On each wheel of a site robot, a motor cable leaves the end of the axle and needs shelter from knocks and rubble. Design its cover; 600 are needed a year.

Datum: the axle's axis on the outer face of a flat steel link; z outward, x toward the link's pivot, y up.

- The link's face is round about the axle, radius 31 mm. It has M4 threads at x 0, y ±24.
- A 24 mm washer and an M12 nut lie on the face. The axle ends at z 14.5.
- The 6 mm cable comes out of the axle's end and bends at a radius of 18.6 mm. It leaves square to z, 55° from x toward y.
- The cable is already connected when the cover goes on.
- Nothing may pass z 42, or the wheel would strike its surroundings when it steers.
- Indoor building sites, with wet dust.

The cable sets the height. Its bend ends at 14.5 + 18.6 = 33.1 mm and its top at 36.1, so the inside is 36.5 deep and the cap 38.5 high, under the limit of 42.

At 600 a year I mould it in ABS, with walls of 2 to 2.5 mm and 1.6° of draft. A 3 mm flange of radius 30 stays just inside the link's round face and takes two 4.5 mm screw holes.

The cable leaves by a slot that is open at the flange, so the cap slides over a connected cable. The slot narrows from 10 to 8 mm toward its closed end and draws with the core, so the tool needs no side slide. The price is a shut-off against the cap's outer wall at only 1.6°, which will wear and needs watching. The inside radius of about 16 mm clears the washer.

Left open, the slot would let rubble in: between the cable and the link it is 30 mm long and 8 to 10 mm wide, and it faces upward. So a block of closed-cell EPDM foam, 12 mm wide, 6 deep and 31 long, is pressed into that gap from outside once the cap is screwed on. It swells on both sides of the 2.4 mm wall, which holds it.

About 1 mm stays open on each side of the cable, so some wet dust still gets in. For that, a drain groove 4 mm wide and 1.5 deep runs across the flange's seat at x 6, beside the lower screw hole. It starts 0.5 mm above the cup's lowest point and leaves 1.75 mm of flange between itself and the hole.

CAD program (FreeCAD, mm):

```python
"""Axle cap."""

import math
import FreeCAD as App
import Part
from FreeCAD import Vector

WHEEL_R = 100
AXLE_CAP_L, CABLE_LEAN = 38.5, 55
DRAIN_X, DRAIN_W, DRAIN_DEPTH = 6, 4, 1.5
CLEAR = {3: 3.4, 4: 4.5, 5: 5.5, 6: 6.6, 8: 9, 10: 11, 12: 13.5}
Z = Vector(0, 0, 1)


def outline(points):
    """A face in the XZ plane through corners (x, z) or (x, z, radius)."""
    corners = [Vector(p[0], 0, p[1]) for p in points]
    starts, ends, arcs = [], [], []
    for i, p in enumerate(corners):
        if len(points[i]) > 2:
            r = points[i][2]
            u = (corners[i - 1] - p).normalize()
            v = (corners[(i + 1) % len(corners)] - p).normalize()
            half = u.getAngle(v) / 2
            size = r / math.tan(half)
            a, b = p + u * size, p + v * size
            middle = p + (u + v).normalize() * (r / math.sin(half) - r)
            arcs.append(Part.Arc(a, middle, b).toShape())
        else:
            a = b = p
            arcs.append(None)
        starts.append(a)
        ends.append(b)
    edges = []
    for i, arc in enumerate(arcs):
        if arc:
            edges.append(arc)
        edges.append(Part.LineSegment(ends[i], starts[(i + 1) % len(starts)]).toShape())
    return Part.Face(Part.Wire(edges))


CAP_SCREWS = [(0, WHEEL_R - 24), (0, WHEEL_R + 24)]


def axle_cap_room():
    """The inside of an axle cap, with the slot that the motor's cable leaves by."""
    deep = AXLE_CAP_L - 2
    room = outline([(0, 0), (16.5, 0), (15.5, deep, 2), (0, deep)]).revolve(Vector(0, 0, 0), Z, 360)
    profile = outline([(-5, 0), (5, 0), (4, deep - 0.2, 3), (-4, deep - 0.2, 3)])
    slot = profile.translated(Vector(0, 10, 0)).extrude(Vector(0, 22, 0))
    slot = slot.rotated(Vector(0, 0, 0), Z, CABLE_LEAN - 90)
    return room.fuse(slot).removeSplitter()


part = outline(
    [(0, 0), (30, 0), (30, 3), (18.9, 3, 1), (17.9, AXLE_CAP_L, 4), (0, AXLE_CAP_L)]
).revolve(Vector(0, 0, 0), Z, 360)
part = part.cut(axle_cap_room())  # once the cap is on, a foam block shuts the slot between cable and link
for _, z in CAP_SCREWS:
    part = part.cut(Part.makeCylinder(CLEAR[4] / 2, 3, Vector(0, z - WHEEL_R, 0)))
# drain groove in the flange's seat, from the cup to the rim
part = part.cut(Part.makeBox(DRAIN_W, 24, 2 * DRAIN_DEPTH, Vector(DRAIN_X - DRAIN_W / 2, -32, -DRAIN_DEPTH)))

result = part.removeSplitter()
Part.show(result)
```
